An outdoor robot keeps its electrics in a welded aluminium tub, and this part closes the tub's front against spray, 100 times a year. Taking the floor's front edge and underside as zero, the side walls' inner faces stand 366 mm apart, the flat rim that closes the tub's top has its front edge 13 mm back and its underside 139 mm up, and an M16 cable gland goes through on the centre line, 85 mm up. A sloping body cover passes close in front: its inner face rises from a point 26 mm ahead and 103 mm up to one 8 mm back and 145 mm up, and must not be touched; the first 30 mm below the floor are free.

The wall has to reach a rim that lies behind the sloping cover. A flat wall on the floor's edge would meet the cover about 133 mm up, short of the rim at 139. So the upper 16 mm leans back at 45 degrees and passes under the slope.

It is 2 mm 5052 sheet, which bends without cracking and welds to the aluminium tub. One laser-cut blank and one bend, with 2 mm inner radius, make it, with no tooling.

The blank is 366 mm wide and fits between the side walls. Its inner face stands against the floor's front edge, and it runs 25 mm below the floor, which leaves an overlap for the weld and a drip edge. The gland's hole is 16.2 mm, in the flat part well below the bend. The wall is powder coated after the tub is welded and sealed.

The model, in OpenSCAD:

```openscad
// Tub front wall. Its lip leans back under the sloping body cover, and meets the rim.
//
// The front points to -y; the brief's zero, the floor's front edge and underside, lies at y = -158, z = 240.

$fn = 96;

SHEET = 2;
BEND_R = 2;
GLAND_HOLE = 16.2;
DECK_Z = 473;
DECK_SLOPE = 3;
SHELL_WALL = 3;
LEDGE_DROP = 77;
TUB_FRONT = -159;
TUB_NARROW = 184;
TUB_LOW_FRONT = 215;
TUB_FRONT_LIP = 16;
TUB_SEAL_SET = 4;
TUB_DROP = LEDGE_DROP + SHELL_WALL + TUB_SEAL_SET + SHEET;  // of the walls' upper edge
FRONT_GLAND_Z = 325;
LIP_ANGLE = 45;
eps = 0.01;

function tub_top(y) = DECK_Z + y * tan(DECK_SLOPE) - TUB_DROP / cos(DECK_SLOPE);

// Points on an arc about c, from angle a to angle b.
function arc(c, r, a, b, n = 12) =
    [for (i = [0:n]) c + r * [cos(a + (b - a) * i / n), sin(a + (b - a) * i / n)]];

TUB_LIP_Y = TUB_FRONT - SHEET / 2 + TUB_FRONT_LIP;

y = TUB_FRONT - SHEET / 2;
high = tub_top(TUB_LIP_Y);

// The section of the bent sheet, with y across and z up.
module section() {
    outer_r = BEND_R + SHEET;
    bend = [y + outer_r, high - TUB_FRONT_LIP - outer_r * tan(LIP_ANGLE / 2)];
    polygon(concat(
        [[y, TUB_LOW_FRONT]],
        arc(bend, outer_r, 180, 180 - LIP_ANGLE),
        [[TUB_LIP_Y, high],
         [TUB_LIP_Y + SHEET * sin(LIP_ANGLE), high - SHEET * cos(LIP_ANGLE)]],
        arc(bend, BEND_R, 180 - LIP_ANGLE, 180),
        [[y + SHEET, TUB_LOW_FRONT]]
    ));
}

difference() {
    rotate([90, 0, 90])
        linear_extrude(height = 2 * (TUB_NARROW - SHEET / 2), center = true)
            section();
    translate([0, TUB_FRONT, FRONT_GLAND_Z])
        rotate([90, 0, 0])
            cylinder(d = GLAND_HOLE, h = SHEET + 2 * eps, center = true);
}
```
